- Job: drives the wheel for the forearm's roll, in a robot's elbow gear case.
- Datum: the motor's mounting face. Distances run outward along its shaft.
- Motor shaft: 22 mm, from a 30 mm shoulder at 27 to its end at 98, with a 6 × 6 × 63 key and an M8 thread in the end.
- Wheel to drive: module 2, 70 teeth, 92 mm between axes, teeth from 82 to 98.
- Two other wheels turn on the same axis as that one and must be passed: 124 mm across at 28 to 44, and 134 mm across at 55 to 71.
- The motor goes in with the pinion on it, through a 72 mm hole.
- Torque 6.4 N m rated and 16 N m at peak; the motor can give 32. Up to 3,600 rpm, both ways, in grease.
- One per robot, 1,500 a year.

With 92 mm between axes and 70 teeth on the wheel, the pinion gets 92 − 70 = 22 teeth, 48 mm over the tips. They belong at the far end of the shaft, so the pinion is a 72 mm sleeve with its teeth at one end.

The rest is a 36 mm hub. It passes the 134 mm wheel with 92 − 67 − 18 = 7 mm to spare, and still has about 4 mm of steel above the keyway. The hub rests on the motor's shoulder and ends 1 mm beyond the shaft, so a washer and screw in the shaft's end clamp it.

The teeth are 18 mm wide and overlap the wheel's by 1 mm at each side. Even at the motor's full 32 N m the tooth force is 1,450 N, about 140 MPa in bending. Turned from 16MnCr5 bar, hobbed and case-hardened, they also resist wear at motor speed.

The model, in FreeCAD:

```python
"""End pinion. z = 0 is its toothed end, 99 mm out from the motor's mounting face; z runs back toward the motor."""

import FreeCAD as App
import Part
from FreeCAD import Vector
from math import acos, cos, pi, radians, sin, tan

Z, O = Vector(0, 0, 1), Vector(0, 0, 0)
LEAD = 0.5  # lead-in chamfer
BACKLASH = 0.08  # off each gear's tooth

WRIST_MODULE, TEETH = 2, 22
FACE = (0, 18)
HUB = 36
LENGTH = 72
BORE = 22
KEY = (6, 6, 3.5)


def polar(radius, angle):
    return Vector(radius * cos(radians(angle)), radius * sin(radians(angle)), 0)


def over_teeth(module, teeth):
    return module * (teeth + 2)


def turned():
    """The blank, with each free edge chamfered."""
    tip, hub, bore = over_teeth(WRIST_MODULE, TEETH) / 2, HUB / 2, BORE / 2
    profile = [
        (tip - LEAD, 0), (tip, LEAD), (tip, FACE[1] - LEAD), (tip - LEAD, FACE[1]),
        (hub, FACE[1]), (hub, LENGTH - LEAD), (hub - LEAD, LENGTH),
        (bore + LEAD, LENGTH), (bore, LENGTH - LEAD), (bore, LEAD), (bore + LEAD, 0),
    ]
    points = [Vector(r, 0, z) for r, z in profile]
    body = Part.Face(Part.makePolygon(points + points[:1])).revolve(O, Z, 360)
    # The seam lies in a tooth gap and in the keyway
    return body.rotated(O, Z, 180 / TEETH)


def keyway_top(key, bore):
    return round(bore / 2 + key[1] - key[2] + 0.2, 1)


def keyway(key, bore, z0, z1):
    return Part.makeBox(keyway_top(key, bore), key[0], z1 - z0, Vector(0, -key[0] / 2, z0))


def flank(module, teeth):
    """Radius and half angle along a 20 degree involute tooth, from root to tip."""
    r, involute = module * teeth / 2, lambda a: tan(a) - a
    base, half = r * cos(radians(20)), (pi * module / 2 - BACKLASH) / (2 * r) + involute(radians(20))
    return [(q, half - involute(acos(min(base / q, 1)))) for q in (r + module * k for k in (-1.25, -0.65, 0.15, 1.02))]


def tooth_gap(side, teeth):
    """The gap after the tooth on +x."""
    left = [Vector(q * cos(a), q * sin(a), 0) for q, a in side]
    right = [Vector(q * cos(2 * pi / teeth - a), q * sin(2 * pi / teeth - a), 0) for q, a in side]
    crest = polar(side[-1][0] * 1.03, 180 / teeth)
    edges = [
        Part.Arc(left[1], left[2], left[3]).toShape(),
        Part.LineSegment(left[3], crest).toShape(),
        Part.LineSegment(crest, right[3]).toShape(),
        Part.Arc(right[3], right[2], right[1]).toShape(),
        Part.LineSegment(right[1], right[0]).toShape(),
        Part.LineSegment(right[0], left[0]).toShape(),
        Part.LineSegment(left[0], left[1]).toShape(),
    ]
    return Part.Face(Part.Wire(edges))


gap = tooth_gap(flank(WRIST_MODULE, TEETH), TEETH)
gap = gap.translated(Vector(0, 0, FACE[0] - 0.5)).extrude(Z * (FACE[1] - FACE[0] + 1))
gaps = [gap.rotated(O, Z, k * 360 / TEETH) for k in range(TEETH)]

wheel = turned().cut(gaps)
wheel = wheel.cut(keyway(KEY, BORE, -1, LENGTH + 1))

result = wheel
Part.show(result)
```
